- A narrow upright window in the belly of a reception robot. A coloured lamp behind it shows the robot's state; unlit, it should look dark.
- It fills a slot with round ends in the torso cover: 16 wide, from 398 to 550 above the floor. The cover is 3.1 thick.
- The cover's outside is hollow here. Measured forward from one upright plane, it stands at 28.4 at height 407, 37.1 at 474 and 56.5 at 541. It doesn't follow one arc: between these it stands at 28.0 at 420, 28.9 at 435 and 44.0 at 500.
- Lamp strip: 10 wide and 2 thick, stuck to the back.
- Touched by visitors' fingers and wiped with mild cleaner; no other load.
- We need 60 a year.

The strip has to pass light and still look dark when the lamp is off, so it is smoked acrylic. At this number it is laser cut flat and bent hot over a form, which keeps both faces glossy.

A single arc is not enough. One through the cover's points at 407, 474 and 541, set back 0.3 mm, has a radius of about 450 mm on the visible face. Between them it leaves the cover: near 435 the strip would stand 1.6 mm proud, with an edge under a finger, and near 500 it would lie 1 mm deep, with its back about 0.9 mm out of the wall. So the visible face follows the cover's own curve, as `row_at` gives it, set back 0.3 mm over the whole length, and the form is cut to that curve. The 3 mm sheet then lies almost wholly within the cover's 3.1 mm.

The width is 15.7 mm, which leaves 0.15 mm of glue along each side. The ends are round like the slot's, and on the visible face stop 1.2 mm short of it below and 1.6 mm above. The back stays smooth, for the lamp to stick to.

The part in build123d (millimetres):

```python
"""Belly strip, drawn where it stands in the robot: X lies across, and Z is the height above the floor.
Its visible face looks forward, toward -Y, and follows the cover's own curve."""

from math import hypot
from build123d import *

AXIS_Y = 22  # where the torso is widest, behind the upright plane from which its front is measured
BOND = 0.15  # glue line
ACRYLIC = 3
TORSO_ROWS = [
    (250, 130, -79, 179, AXIS_Y, 1.85, 2.3),
    (300, 111, -55, 157, AXIS_Y, 1.9, 2.35),
    (360, 99, -34, 139, AXIS_Y, 1.9, 2.4),
    (420, 96, -28, 130, AXIS_Y, 1.95, 2.4),
    (500, 102, -44, 124, AXIS_Y, 2.05, 2.35),
    (580, 119, -69, 122, AXIS_Y, 2.2, 2.3),
    (645, 139, -85, 123, AXIS_Y, 2.3, 2.3),
    (695, 154, -90, 123, AXIS_Y, 2.3, 2.3),
    (738, 163, -84, 119, AXIS_Y, 2.3, 2.3),
    (780, 152, -66, 106, AXIS_Y, 2.25, 2.25),
    (806, 120, -47, 90, AXIS_Y, 2.15, 2.15),
    (823, 74, -29, 73, AXIS_Y, 2.05, 2.05),
    (833, 45, -22, 66, AXIS_Y, 2, 2),
    (846, 37, -15, 59, AXIS_Y, 2, 2),
]
BELLY_Z, BELLY_W = (398, 550), 16
BOTTOM = (Align.CENTER, Align.CENTER, Align.MIN)


def even(rows, count):
    """Rows at even steps, on curves that pass through the given ones and never overshoot them."""
    steps = [hypot(b[0] - a[0], max(abs(v - u) for u, v in zip(a[1:4], b[1:4]))) for a, b in zip(rows, rows[1:])]
    rates = [[(v - u) / h for u, v in zip(a, b)] for a, b, h in zip(rows, rows[1:], steps)]
    slopes = [rates[0], *([2 * p * q / (p + q) if p * q > 0 else 0 for p, q in zip(a, b)] for a, b in zip(rates, rates[1:])), rates[-1]]
    out = []
    for i in range(count):
        s, k = i * sum(steps) / (count - 1), 0
        while k < len(steps) - 1 and s > steps[k]:
            s, k = s - steps[k], k + 1
        t, h = s / steps[k], steps[k]
        out.append([(1 + 2 * t) * (1 - t) ** 2 * a + t * (1 - t) ** 2 * h * p + t * t * (3 - 2 * t) * b + t * t * (t - 1) * h * q for a, b, p, q in zip(rows[k], rows[k + 1], slopes[k], slopes[k + 1])])
    return out


def row_at(rows, z):
    fine = even(rows, 400)
    a, b = next((a, b) for a, b in zip(fine, fine[1:]) if a[0] <= z <= b[0])
    return [u + (v - u) * (z - a[0]) / (b[0] - a[0]) for u, v in zip(a, b)]


def facing(point, way, x_dir=None):
    """A place at point whose z axis looks along way."""
    return Plane(origin=point, z_dir=way, x_dir=x_dir).location


def boss(places, diameter, height):
    with Locations(*places):
        Cylinder(diameter / 2, height, align=BOTTOM)


def belly_place(z):
    """On the visible face, 0.3 behind the cover's outside; its z axis looks square into the cover."""
    below, front, above = (row_at(TORSO_ROWS, z + step)[2] for step in (-1, 0, 1))
    return facing((0, front + 0.3, z), (0, 2, below - above))


def belly_point(z, depth):
    """So deep behind the visible face, on the YZ plane."""
    point = (belly_place(z) * Pos(0, 0, depth)).position
    return point.Y, point.Z


low, high = BELLY_Z[0] + BELLY_W / 2 + 1, BELLY_Z[1] - BELLY_W / 2 - 1  # middles of the round ends
width = BELLY_W - 2 * BOND

with BuildPart() as strip:
    with BuildSketch(Plane.YZ):  # the outline, whose ends are square to the sheet, as the laser cuts them
        Polygon(belly_point(low, -20), belly_point(low, 20), belly_point(high, 20), belly_point(high, -20), align=None)
    extrude(amount=width / 2, both=True)
    boss([belly_place(z) * Pos(0, 0, -4) for z in (low, high)], width, ACRYLIC + 8)
    with BuildSketch(Plane.YZ.offset(-width)):  # the bent sheet, longer than the strip
        with BuildLine():
            face = Spline(*[belly_point(z, 0) for z in range(390, 561, 10)])
            back = Spline(*[belly_point(z, ACRYLIC) for z in range(390, 561, 10)])
            Line(face @ 0, back @ 0)
            Line(face @ 1, back @ 1)
        make_face()
    extrude(amount=2 * width, mode=Mode.INTERSECT)

result = strip.part
```
